Pupils change a small robot's 9 V battery from underneath, after about every hour of driving. The door closes the bay and carries the battery. Datum: the body's flat underside, z = 0, under the middle of the axle; y to the rear, z up, in mm.

- Opening: 53.6 wide and 18.1 long, centred on y = 16.85, with a 1 mm chamfer all round its mouth.
- The battery with its clip weighs 48 g and must rest at z = 2.
- Threaded M3 inserts sit flush with the underside at y = 0 and y = 32, on the centre line.
- The ground is 15 below the underside, and the robot crosses mat edges 3 high.
- A rear support begins at y = 42 and widens forward to y = 37 near the ground.
- Dry classrooms; 400 a year.

Because the door comes off so often, it uses the two M3 inserts, with 3.6 mm clearance holes. Both lie outside the opening, so a 20 mm wide tongue with round ends runs from y = -5 to y = 37 and takes both screws.

Across it lies a plate 56 × 22.1 mm that covers the opening and its chamfer. Plate and tongue are 1.6 mm thick. With screw heads 2.4 mm high, 11 mm remains above the ground, well over a mat edge.

A pad on the inside, 52 × 17.5 mm and 2 mm high, fills the opening and brings the battery to z = 2. It has 0.3 mm of play at front and rear, so it also locates the door while the screws are started.

The battery's 0.5 N is a small load. The door is printed in PLA with its outside on the bed, so the screw lugs are solid and lie along the layers.

The part in CadQuery (millimetres):

```python
"""Battery door."""

import cadquery as cq

M3_CLEAR = 3.6
BOTTOM = 15
FLOOR = 17
PLAY = 0.2
SLIDE = 0.3
RIB = 1.6
MOTOR_W = 12
POCKET = MOTOR_W / 2 + PLAY
BATTERY_D = 17.5
BULKHEAD = POCKET + RIB
BAY_L = BATTERY_D + 2 * SLIDE
BATTERY_Y = BULKHEAD + BAY_L / 2
DOOR_W, DOOR_T, DOOR_LIP, DOOR_LUG, DOOR_SCREWS = 56, 1.6, 2, 20, [(0, 0), (0, 32)]

lug_y = (DOOR_SCREWS[0][1] + DOOR_SCREWS[1][1]) / 2
lug_l = 2 * (DOOR_SCREWS[1][1] - DOOR_LUG / 4 - lug_y) + DOOR_LUG

lugs = (
    cq.Workplane("XY")
    .pushPoints([(0, lug_y)])
    .slot2D(lug_l, DOOR_LUG, 90)
    .extrude(-DOOR_T)
)

pad = (
    cq.Workplane("XY")
    .moveTo(0, BATTERY_Y)
    .rect(DOOR_W - 2 * DOOR_LIP, BAY_L - 2 * SLIDE)
    .extrude(FLOOR - BOTTOM)
    .edges("|Z")
    .fillet(1)
)

door = (
    cq.Workplane("XY")
    .moveTo(0, BATTERY_Y)
    .rect(DOOR_W, BAY_L + 2 * DOOR_LIP)
    .extrude(-DOOR_T)
    .edges("|Z")
    .fillet(DOOR_LIP)
    .union(lugs)
    .pushPoints(DOOR_SCREWS)
    .hole(M3_CLEAR)
    .union(pad)
)

result = door
```
